- A double gear for the small spur gearboxes that drive a robot vacuum's wheels and side brushes. One design must serve both.
- It turns freely on a fixed 2 mm steel pin, between gearbox walls 9.0 apart.
- Input: a nylon pinion, module 0.6, 13 teeth, profile shift +0.3, 15.9 from the pin. The reduction here is 40 to 13.
- Output: a nylon gear, module 0.7, face 3.8, profile shift -0.3. In the wheel drive it has 36 teeth and lies 17.15 away; in the brush drive 42 teeth and 19.25.
- Worst load, in the wheel drive: 0.043 N m running and 0.126 N m in short peaks. Highest speed, in the brush drive: about 520 rpm.
- Silicone grease, household dust, quiet running.
- 200,000 a year.

The ratio asks for 40 teeth of module 0.6 on the input side. For the output I take 13 teeth of module 0.7, which suits both centre distances: 0.7 x (36 + 13) / 2 = 17.15, and 19.25 with 42. The small gear is shifted out by 0.3 against undercut, and the large one in by as much to suit its pinion.

Both mating gears are nylon, so this one is acetal, which runs well against it. Peak tooth force is 0.126 / 0.00455 = 28 N. Over a face of 3.8, with a form factor of 0.26, that makes 40 MPa, acceptable for short peaks; running it is about 14.

Moulding gives both sets of teeth in one shot, parted where they meet. A recess 1.8 deep keeps the large gear's web near the thickness of its 1.6 rim, and three spokes stiffen it. They are sunk by 0.3, and one of them takes the gate. The hub is 8.7 long, which leaves 0.3 of end play, and its bore is 2.1.

The model, in CadQuery:

```python
"""Third gear."""

from math import acos, cos, degrees, pi, radians, sin, tan
import cadquery as cq


def polar(radius, angle):
    return (radius * cos(radians(angle)), radius * sin(radians(angle)))


SHIFT = 0.3
BACKLASH = 0.1
FACE = 3.8
PIN_D = 2
HUB_D = 5.2
THIRD = ((0.6, 40), (0.7, 13))
GEAR_Z = (1.9, 10.1)
WEB_RECESS, SPOKE_W, SPOKE_SINK = 1.8, 2, 0.3


def tip_r(gear, shift):
    return gear[0] * (gear[1] / 2 + 1 + shift)


def toothed(gear, shift, start_z, end_z):
    """Involute teeth of 20 degrees, the first on +x."""
    (module, count), pressure = gear, radians(20)
    pitch = module * count / 2
    base, tip, root = pitch * cos(pressure), tip_r(gear, shift), pitch - module * (1.25 - shift)
    involute = lambda angle: tan(angle) - angle
    thickness = module * (pi / 2 + 2 * shift * tan(pressure)) - BACKLASH / 2
    half = lambda radius: degrees(thickness / (2 * pitch) + involute(pressure) - involute(acos(min(base / radius, 1))))
    start = max(base, root + 0.1)
    middle = (2 * start + tip) / 3
    step = 360 / count

    outline = cq.Workplane("XY", origin=(0, 0, start_z)).moveTo(*polar(root, -half(start)))
    for k in range(count):
        a = k * step
        outline = (
            outline.lineTo(*polar(start, a - half(start)))
            .threePointArc(polar(middle, a - half(middle)), polar(tip, a - half(tip)))
            .lineTo(*polar(tip, a + half(tip)))
            .threePointArc(polar(middle, a + half(middle)), polar(start, a + half(start)))
            .lineTo(*polar(root, a + half(start)))
            .threePointArc(polar(root, a + step / 2), polar(root, a + step - half(start)))
        )
    return outline.close().extrude(end_z - start_z)


def web_recess(wheel, hub):
    """Ring-shaped pocket, with three spokes left standing in it."""
    radius = tip_r(wheel, -SHIFT) - 2.25 * wheel[0] - 1.6
    recess = cq.Workplane("XY").circle(radius).circle(hub / 2).extrude(WEB_RECESS)
    spoke = cq.Workplane("XY", origin=(0, 0, SPOKE_SINK)).box(
        15, SPOKE_W, WEB_RECESS - SPOKE_SINK, centered=(False, True, False)
    )
    for k in range(3):
        recess = recess.cut(spoke.rotate((0, 0, 0), (0, 0, 1), 120 * k))
    return recess


def double_gear(wheel, pinion):
    length = GEAR_Z[1] - GEAR_Z[0]
    hub = cq.Workplane("XY", origin=(0, 0, -0.25)).circle(HUB_D / 2).extrude(length + 0.5)
    bore = cq.Workplane("XY", origin=(0, 0, -1)).circle((PIN_D + 0.1) / 2).extrude(length + 2)
    return (
        toothed(wheel, -SHIFT, 0, FACE)
        .union(toothed(pinion, SHIFT, FACE, length))
        .cut(web_recess(wheel, HUB_D))
        .union(hub)
        .cut(bore)
    )


result = double_gear(*THIRD)
```
